- Carries the fixed end of a flat cable loop at the rear edge of a moving beam, and supports the loop's lower run.
- Datum: beam's middle and its rear edge; x to the right, y to the rear, mm.
- The beam's top edges have a 4 mm bevel.
- The loop is 96 wide, centred at y -4. Its clamp stands at x 48, with M4 screws at y -57 and +49. At full travel the lower run reaches x -331.
- Behind the clamp sits a connector, with four M4 screws at x 85 and 121, y -56 and +48.
- A tube manifold, 46 × 24 and 140 tall, needs two M5 screws from below at x 229 and 257, y 49.5.
- A carriage passes at y -76, and a tower stands at x 507.
- Cables and fittings weigh about 3 kg and see 15 m/s².
- 12 needed a year.

The cable must lie flat wherever the loop rolls, so the tray runs to x -373, 42 mm past the furthest point of the lower run. It is 746 mm long and 130 mm deep, enough for the clamp and connector.

Only 72 mm of that depth lies over the beam, which keeps the front edge 4 mm clear of the carriage. The beam's bevel leaves 68 mm to rest on. The other 58 mm hangs out behind. That overhang is useful: the manifold's screws go in from below there, past the beam's edge.

The load is small, 3 kg × 15 m/s² = 45 N. A 7.94 mm plate is chosen for its threads: the M4 screws get 6 mm of thread and do not touch the beam. Five M5 screws along the front hold the tray down.

Aluminium 6061 keeps the moving mass low. A flat plate needs only laser cutting, drilling, tapping and anodising.

CAD program (build123d, mm):

```python
"""X tray. The origin is the middle of its underside, 7 mm in front of the beam's rear edge."""

import math
from typing import NamedTuple
from build123d import *

UP = (0, 0, 1)
DOWN = (0, 0, -1)
STANDING = (Align.CENTER, Align.CENTER, Align.MIN)
CUT = Mode.SUBTRACT
PITCH = {3: 0.5, 4: 0.7, 5: 0.8, 6: 1, 8: 1.25, 10: 1.5, 12: 1.75, 16: 2, 24: 3}
CLEARANCE = {3: 3.4, 4: 4.5, 5: 5.5, 6: 6.6, 8: 9, 10: 11, 12: 13.5, 16: 17.5}
COUNTERBORE = {3: 6.5, 4: 8.5, 5: 9.5, 6: 11, 8: 14.5, 10: 17.5, 12: 20, 16: 26}
SUNK_HEAD = 2.24  # times the thread, ISO 10642


def pair(half, middle=0):
    return (middle - half, middle + half)


def row(count, pitch, middle=0):
    return [middle + (k - (count - 1) / 2) * pitch for k in range(count)]


def spots(way, xs, ys, zs):
    """A place for each x, y and z given, with its own z along way."""
    xs, ys, zs = (v if isinstance(v, (list, tuple)) else [v] for v in (xs, ys, zs))
    return [Location(Plane((x, y, z), z_dir=way)) for x in xs for y in ys for z in zs]


def each(outer, inner):
    return [a * b for a in outer for b in inner]


class Screws(NamedTuple):
    """A set of screws. Each spot lies on the tapped face and points to the head, which seats grip further on, sink deep."""

    m: int
    length: int
    grip: float
    spots: list
    sink: float = 0
    head: str = "Cap"

    def at(self, *places):
        return self._replace(spots=each(places, self.spots))

    def inside(self, place):
        return self.at(place.inverse())

    @property
    def thread(self):
        return math.ceil(self.length - self.grip + 1.5 * PITCH[self.m] + 0.2)


STAGE_X = -28  # x of the beam's middle in the machine's coordinates
INNER_LAND = 594


class Guide(NamedTuple):
    """A low profile ball guide, to the catalogue sizes of the EG series."""

    width: float
    height: float
    total: float
    block_width: float
    block_length: float
    holes: float
    m: int
    screw_length: int
    grip: float

    def rail_screws(self, length):
        return Screws(self.m, self.screw_length, self.grip, spots(UP, row(int((length - 20) // 60) + 1, 60), 0, 0), sink=self.height - self.grip)

    def block_screws(self, length, grip, sink):
        return Screws(self.m, length, grip, spots(UP, pair(self.holes / 2), pair(self.holes / 2), self.total), sink=sink)


GUIDE_25 = Guide(23, 18, 33, 48, 82, 35, 6, 20, 9)
GUIDE_20 = Guide(20, 15.5, 28, 42, 76, 32, 5, 16, 7)
CROSS_THICKNESS = 48
CROSS_Y = 770
CROSS_TOP = INNER_LAND + GUIDE_25.total + CROSS_THICKNESS
CROSS = Pos(STAGE_X, CROSS_Y, CROSS_TOP)
X_AXIS_Y = -32
X_POSE = -27
SADDLE, TABLE = (342, 50, 38), (342, 386, 34)
THETA = CROSS * Pos(X_POSE, X_AXIS_Y, GUIDE_20.total + SADDLE[2] + TABLE[2])  # the middle of the table's top
CLAMP = (116, 20, 29)
CLAMP_SCREWS = Screws(4, 35, CLAMP[2], spots(UP, pair(53), 0, 0))
LOOP_PLUG_SCREWS = Screws(4, 12, 6, spots(UP, pair(52), pair(18), 0), sink=20)
PLUG_BEHIND = Pos(0, 55, 0)
TRAY = 7.94
TOWER_HEIGHT = 146
TOWER_DECK = (242, 196, 9.53)
TOWER_TOP = CROSS_TOP + TOWER_HEIGHT + TOWER_DECK[2]
X_LOOP_Y = 1003
X_TRAY, X_TRAY_PLACE = (746, 130, TRAY), Pos(STAGE_X, 1000, CROSS_TOP)
X_TRAY_SCREWS = Screws(5, 16, TRAY, spots(UP, row(5, 170), -55, 0), head="Button")
X_FIXED_END = Pos(20, X_LOOP_Y, CROSS_TOP + TRAY) * Rot(0, 0, -90)
MANIFOLDS = {"Table": (THETA * Pos(113, -172, 0), 50, 3), "Beam": (Pos(215, 1050, CROSS_TOP + TRAY), 140, 5), "Tower": (Pos(497, 941, TOWER_TOP), 90, 5)}  # place, height, passages
MANIFOLD_SCREWS = {name: Screws(5, length, grip, spots(DOWN, pair(14), 6.5, 0), sink=sink)
                   for name, length, grip, sink in (("Table", 30, 22, 12), ("Beam", 16, TRAY, 0), ("Tower", 16, TOWER_DECK[2], 0))}


def rods(places, d, start, end, mode=Mode.ADD):
    with Locations(*each(places, [Pos(0, 0, start)])):
        Cylinder(d / 2, end - start, align=STANDING, mode=mode)


def bore(places, d, start, end):
    rods(places, d, start, end, CUT)


def clear(*sets):
    """Clearance holes, with their counterbores or countersinks."""
    for screws in sets:
        bore(screws.spots, CLEARANCE[screws.m], 0, screws.grip)
        if screws.sink:
            bore(screws.spots, COUNTERBORE[screws.m], screws.grip, screws.grip + screws.sink)
        if screws.head == "Countersunk":
            radius = SUNK_HEAD * screws.m / 2
            with Locations(*each(screws.spots, [Pos(0, 0, screws.grip - radius)])):
                Cone(0, radius, radius, align=STANDING, mode=CUT)


def tap_through(depth, *sets):
    for screws in sets:
        bore(screws.spots, screws.m, -depth, 0)


def slab(size, radius=0, plane=Plane.XY, middle=(0, 0)):
    """A plate of width, height and thickness that stands on the plane."""
    with BuildSketch(plane) as outline:
        with Locations(middle):
            RectangleRounded(*size[:2], radius) if radius else Rectangle(*size[:2])
    extrude(outline.sketch, amount=size[2], dir=plane.z_dir)


def loop_end_taps(end):
    return CLAMP_SCREWS.at(end), LOOP_PLUG_SCREWS.at(end * PLUG_BEHIND)


with BuildPart() as tray:
    slab(X_TRAY, 5)
    clear(X_TRAY_SCREWS, MANIFOLD_SCREWS["Beam"].at(MANIFOLDS["Beam"][0]).inside(X_TRAY_PLACE))
    tap_through(TRAY, *loop_end_taps(X_TRAY_PLACE.inverse() * X_FIXED_END))

result = tray.part
```
